Thirty times a year we need the slider that lays an 8 mm hose evenly on a winch drum.

Datum is the axis of a 14 mm self-reversing screw across the boat. A 12 mm guide rod lies parallel, 87 mm aft. A pawl, 11.95 mm in diameter and 17.8 mm long, enters from ahead, square to the screw, and must turn freely; a 3 mm plate with two M4 screws 32 mm apart keeps it in. A grooved wheel, 52 mm across and 18 mm wide, turns on a 19 mm bush and an M6 × 45 bolt, 54 mm aft and 10 mm up. A sheet cover, 40.4 mm above the screw's axis, keeps the hose in the groove.

The hose rises from below ahead of the wheel, and leaves aft falling 21 degrees and leaning up to 8 degrees sideways. Travel is 224 mm, with 2 mm to spare at each end between stops 280 mm apart. The wheel's load, mostly downward, is 85 N, or 510 N on a snag. Sun, spray, little grease.

Acetal slides on stainless with little grease, so the body is its own bearing, and I mill it from one block of 133 × 52 × 34 mm. The width follows from the stops: 280 less 228 of travel is 52 mm.

A 19 mm slot holds the wheel's bush and lets the hose up past the screw. It leaves two walls of 16.5 mm. On a snag the rod takes 54/87 of 510 N, about 320 N, or 0.8 MPa in the two walls. The rod's bore is 12.5 mm and the screw's 14.25 mm, since 87 mm of acetal grow 0.33 mm over 35 K.

Behind the wheel the bridge between the walls is only 8 mm above the screw's axis, so the falling hose clears it by 2.6 mm. At the ends of travel the leaning hose's edge stands about 11 mm off centre at the aft face: a straight slot, 9.5 mm to each side, is about 1.5 mm too narrow there, and its sharp edge would wear the hose. So the slot above the bridge flares from 19 to 26 mm over its last 20 mm, and the edges of its mouth are rounded to 3 mm, which leaves the hose more than 1 mm clear. The flare stays above the rod's bore, which keeps its full length in both walls. Pockets sink the axle's head and nut.

CAD program (CadQuery, mm):

```python
"""Carriage. Slides on the screw and the guide rod, and carries the pawl and the hose's sheave"""

import cadquery as cq

SIDES = (1, -1)
PITCH = {3: 0.5, 4: 0.7, 5: 0.8, 6: 1, 8: 1.25, 12: 1.5, 16: 1.5, 20: 1.5}  # ISO metric; M12 to M20 are the fine gland threads


def tapped(d, depth):
    """A blind thread down from z = 0, with the tap drill's run-out and point."""
    core, end = (d - PITCH[d]) / 2, depth + 3 * PITCH[d]
    return (
        cq.Workplane("XZ")
        .polyline([(0, 1), (d / 2, 1), (d / 2, -depth), (core, -depth), (core, -end), (0, -end - 0.6 * core)])
        .close()
        .revolve(360, (0, 0, 0), (0, 1, 0))
    )


BUSH_BORE = 6.2
CHEEK_GAP = 9.5
SCREW_U, ROD_U = -46, 41
ROLLER = (54, 10)  # from the screw's axis; the cover above it keeps the hose in its groove
CARRIAGE = (52, -25, 108, -13, 21)  # width; y from, to; z from, to
BRIDGE = 8
MOUTH_W, MOUTH_L, MOUTH_R = 26, 20, 3  # the slot's flare behind the wheel: the leaning hose's edge comes 11 off centre at the aft face
SLOT_W, PAWL_SCREWS, PAWL_HOLE = 2 * CHEEK_GAP, 16, 12.1
AXLE_POCKETS = ((1, 11, 7), (-1, 16, 9))  # side, diameter and depth, for the head and the nut of the sheave's bolt


def carriage_bores():
    """(y, z, diameter); the guide rod's is wide enough for the acetal's growth in the sun."""
    return (0, 0, 14.25), (ROD_U - SCREW_U, 0, 12.5), (*ROLLER, BUSH_BORE)


w, y0, y1, z0, z1 = CARRIAGE
body = (
    cq.Workplane("XY", origin=(0, y0, z0))
    .box(w, y1 - y0, z1 - z0, centered=(True, False, False))
    .edges("|Z")
    .fillet(3)
)
slot = (
    cq.Workplane("XY", origin=(0, -9, z0))
    .box(SLOT_W, y1, z1 - z0, centered=(True, False, False))
    .edges("|Z")
    .fillet(5)
)
flare = [(SLOT_W / 2, y1 - MOUTH_L), (MOUTH_W / 2, y1), (MOUTH_W / 2 + 5, y1), (MOUTH_W / 2 + 5, y1 + 5)]  # runs out past the aft face, to round the mouth's edges
half = [(SLOT_W / 2, 60), *flare]
mouth = (
    cq.Workplane("XY", origin=(0, 0, BRIDGE))
    .polyline(half + [(-x, y) for x, y in reversed(half)])
    .close()
    .extrude(z1)
    .edges("|Z")
    .filter(lambda e: abs(abs(e.Center().x) - MOUTH_W / 2) < 0.01)
    .fillet(MOUTH_R)
)
body = body.cut(slot).cut(mouth)

for y, z, d in carriage_bores():
    body = body.cut(cq.Workplane("YZ").center(y, z).circle(d / 2).extrude(w, both=True))
for side, d, depth in AXLE_POCKETS:
    body = body.cut(cq.Workplane("YZ", origin=(side * w / 2, 0, 0)).center(*ROLLER).circle(d / 2).extrude(-side * depth))

body = body.cut(cq.Workplane("XZ", origin=(0, y0, 0)).circle(PAWL_HOLE / 2).extrude(y0 + 7))
thread = tapped(4, 11).rotate((0, 0, 0), (1, 0, 0), 90)
for s in SIDES:
    body = body.cut(thread.translate((s * PAWL_SCREWS, y0, 0)))

result = body
```
